- Closes the box at the rear of a robot's base and holds everything that plugs in there.
- Datum: centre of the box's opening, 390 × 140 mm, seen from outside. Eight M6 threads at x = ±70 and ±208, y = ±84. The box's face is 456 wide and ends 99 above the datum.
- Three connector housings, 43 wide: windows 35 × 52, 35 × 65 and 35 × 85; M4 screws 32 apart across and 70, 83 and 103 apart in height.
- An M16 signal feed-through, an M20 air union and an M6 earth stud.
- Behind: a circuit board 110 × 100 with screws 100 × 90 apart, whose four brass standoffs earth the encoder cables' screens to the plate, and a cable stay on two M6 screws at (−30, 38) and (26, 38).
- Hoods are plugged and pulled by hand. The panel must earth the base.
- 500 a year.

This is a flat plate full of holes, so it is laser-cut from S235, 444 × 192 mm, just inside the box's outline. Any change of connector is then only a new cutting file.

The thickness is 4 mm because the housings' M4 screws thread into the plate itself, one diameter deep. Nuts behind would be hard to reach among the wires. It also keeps the plate stiff when a tight hood is pulled.

The housings stand 64 mm apart, which leaves 21 mm between them for fingers and levers. Air, signal and earth share a column on the right. The board takes the left end, where no connector comes through, and every item behind the plate clears the opening. The tallest housing's two lower M4 screws, at y = −69.5, overlap the box's rim by 1.5 mm, so they must end flush with the plate's back: 8 mm long, through the housing's 4 mm flange.

After cutting, the edges are broken on both sides, the twelve M4 holes tapped and plugged, and the plate powder-coated. At the back, an 8 mm spot round each of the board's four holes is masked, so that the standoffs bear on bare steel. Toothed washers under the eight fixing screws bite through the coat and earth it to the base. Two more, one on each face of the plate, do the same for the earth stud, which the coat would otherwise insulate.

The model, in FreeCAD:

```python
"""Connector panel."""

import FreeCAD as App
import Part
from FreeCAD import Vector
import math


class Mount:
    """A pad with two screws for a cable clamp or its stay, which runs turned by so many degrees."""
    def __init__(self, at, turn):
        self.at = at
        self.turn = turn


def polar(radius, angle):
    return radius * math.cos(math.radians(angle)), radius * math.sin(math.radians(angle))


def mount_screws(mount):
    return [polar(CLAMP_SPAN / 2, mount.turn + way) for way in (-90, 90)]


CLEARANCE = {3: 3.4, 4: 4.5, 5: 5.5, 6: 6.6, 8: 9, 10: 11, 12: 13.5, 16: 17.5, 20: 22}
CLAMP_SPAN = 56
BOX = dict(face=-440, middle=106)
PANEL_SCREWS = [(x, y) for x in (-208, -70, 70, 208) for y in (-84, 84)]
PANEL_MOUNT = Mount((BOX["face"], 2, 144), 90)
PANEL = dict(length=444, width=192, t=4)
SOCKET = dict(window=35, screws=32)
PANEL_SOCKETS = [dict(at=(x, -18), span=span) for x, span in (  # heavy-duty housings of three lengths: no hood fits another's
    (-34, 70), (30, 83), (94, 103))]
PANEL_TOOL, TOOL_HOLE = (160, 2), 16.5
PANEL_AIR, AIR_HOLE, PANEL_EARTH = (160, -40), 20.5, (160, 44)
BOARD = dict(at=(-132, 0), screws=[(x, y) for x in (-50, 50) for y in (-45, 45)])


def socket_window(socket):
    return SOCKET["window"], socket["span"] - 18


def socket_screws(socket):
    return [(x * SOCKET["screws"] / 2, y * socket["span"] / 2) for x in (-1, 1) for y in (-1, 1)]


def rounded_box(length, width, height, radius, at):
    """A box centred on at in x and y, with its upright edges rounded."""
    x, y, z = at
    box = Part.makeBox(length, width, height, Vector(x - length / 2, y - width / 2, z))
    return box.makeFillet(radius, [e for e in box.Edges if e.BoundBox.ZLength > height / 2])


def drill(at, d):
    """A cutter that passes right through the panel."""
    return Part.makeCylinder(d / 2, PANEL["t"] + 2, Vector(at[0], at[1], -1))


def panel_blank():
    blank = rounded_box(PANEL["length"], PANEL["width"], PANEL["t"], 10, (0, 0, 0))
    clamp_screws = [(y - PANEL_MOUNT.at[1], PANEL_MOUNT.at[2] - BOX["middle"]) for y, _ in mount_screws(PANEL_MOUNT)]
    cutters = [drill(at, CLEARANCE[6]) for at in PANEL_SCREWS + [PANEL_EARTH] + clamp_screws]
    for socket in PANEL_SOCKETS:
        length, width = socket_window(socket)
        x, y = socket["at"]
        cutters.append(rounded_box(length, width, PANEL["t"] + 2, 2, (x, y, -1)))
    for at, d in ((PANEL_AIR, AIR_HOLE), (PANEL_TOOL, TOOL_HOLE)):
        cutters.append(drill(at, d))
    for x, y in BOARD["screws"]:
        cutters.append(drill((BOARD["at"][0] + x, BOARD["at"][1] + y), CLEARANCE[3]))
    return blank.cut(cutters)


def panel_threads():
    return [(socket["at"][0] + u, socket["at"][1] + v, 4) for socket in PANEL_SOCKETS for u, v in socket_screws(socket)]


blank = panel_blank()
panel = blank.cut([drill((x, y), d) for x, y, d in panel_threads()])

result = panel
Part.show(result)
```
